Background: a trolley runs along a roof beam and carries a 101.6 mm square steel hanger, welded upright under its bottom plate. A tall column hangs from it. When the trolley brakes, the column tries to swing and bends the hanger's welded root. A brace is wanted in that corner.

- Number: 240 a year.
- Load: 650 N, acting 1.46 m below the plate, along the travel and in both directions, at every start and stop.
- Datum: the corner between the plate's underside and the hanger's face on the travel side, at 90 degrees.
- The plate reaches 188 mm out from that face.
- An access hole for a hex key in the hanger's face, 18 mm across, has its centre 385 mm below the plate and must stay open.
- Both neighbours are mild steel and are painted after welding.

The moment at the root is 650 N x 1.46 m = 0.95 kNm, and it reverses, so the brace must push as well as pull. A square tube does both without buckling over such a short length. I use 50.8 x 50.8 x 3 mm S235, sawn at both ends and welded all round.

It leans 30 degrees from the hanger. Its axis starts 260 mm below the plate and meets it 150 mm out. The upper cut is 59 mm long and ends 9 mm inside the plate's edge, which leaves room for the weld. The lower cut is 102 mm long and ends 311 mm down, well above the access hole.

The axis passes 130 mm from the corner. If the strut took the whole moment it would carry 0.95 / 0.13 = 7.3 kN, which is 13 MPa on about 550 mm². It is half the hanger's width, so there is flat face on both sides for the fillets.

The model, in FreeCAD:

```python
"""Hanger strut. The origin is where the tube's axis meets the hanger's face, 260 below the brief's corner; z runs up along the axis, x out from the hanger and down."""

import math
import FreeCAD as App
import Part
from FreeCAD import Vector

SMALL_TUBE = (50.8, 50.8, 3)
STRUT_RISE = 260
STRUT_ANGLE = 30


def rounded_bar(width, height, radius, length):
    bar = Part.makeBox(width, height, length, Vector(-width / 2, -height / 2, -length / 2))
    corners = [e for e in bar.Edges if e.BoundBox.ZLength > length / 2]
    return bar.makeFillet(radius, corners)


def make_tube(width, height, wall, length):
    outer = rounded_bar(width, height, 2 * wall, length)
    inner = rounded_bar(width - 2 * wall, height - 2 * wall, wall, length)
    return outer.cut(inner)


STRUT_ENDS, STRUT_MITRES = (0, STRUT_RISE / math.cos(math.radians(STRUT_ANGLE))), (STRUT_ANGLE - 90, STRUT_ANGLE)
tube = SMALL_TUBE
ends = STRUT_ENDS
mitres = STRUT_MITRES

# side view between the two mitres, wider than the tube
reach = tube[0]
bottom, top = [
    [Vector(x, -tube[1], z + x * math.tan(math.radians(mitre))) for x in (-reach, reach)]
    for z, mitre in zip(ends, mitres)
]
side = Part.Face(Part.makePolygon([bottom[0], bottom[1], top[1], top[0], bottom[0]]))
between = side.extrude(Vector(0, 2 * tube[1], 0))

result = make_tube(*tube, 1200).common(between)
Part.show(result)
```
